A belt idler turns on two ball bearings, 30 x 62 x 16, on a fixed axle. This ring keeps their inner rings apart.

- The axle is 29.98 mm in diameter.
- In the idler, the shoulders for the two outer rings are 13 mm apart, with a 56 mm bore between them.
- The inner rings are 40 mm across at their faces, with 1 mm corners at the bore; seals begin just outside that.
- An M8 end screw clamps both inner rings and this ring against a collar on the axle, with about 15 kN.
- It doesn't turn, and must slide on by hand.
- 320 are needed a year.

The length has to match the idler's shoulders, 13 mm. If the ring were shorter, the end screw would squeeze the bearings sideways through their balls.

The bore is 30.2, which slides over the axle with 0.2 mm of play; the bearings do the locating. I choose 37 mm outside. That stays 1.5 mm inside the edge of the inner rings, so it can't rub on a seal, and well clear of the idler's bore. At its chamfered end about 210 mm² touches the ring, and 15 kN presses there with 70 MPa, which C45 bears easily.

It is turned, bored and parted from bar in one run. One outer edge has a 0.5 mm chamfer. Blackening is enough between two sealed bearings.

CAD program (CadQuery, mm):

```python
"""Idler spacer."""

import cadquery as cq

LEAD_IN = 0.5
BELT_OFF = 32  # from the drive plate's face to the middle of the belt
IDLER_W = 56
AXLE_D = 30
AXLE_BEARING_W = 16
AXLE_COLLAR = 37
FLANGE_T = 14
IDLER_FROM, AXLE_SHOULDER = BELT_OFF - IDLER_W / 2, FLANGE_T + 1
IDLER_RECESS, SPACER_PLAY = AXLE_SHOULDER - IDLER_FROM, 0.2


def make_sleeve(bore, outside, length):
    return (
        cq.Workplane("XY")
        .circle(outside / 2)
        .extrude(length)
        .faces(">Z")
        .edges()
        .chamfer(LEAD_IN)
        .faces(">Z")
        .workplane()
        .hole(bore)
    )


IDLER_SPACER = (AXLE_D + SPACER_PLAY, AXLE_COLLAR, IDLER_W - IDLER_RECESS - 2 * AXLE_BEARING_W)

result = make_sleeve(*IDLER_SPACER)
```
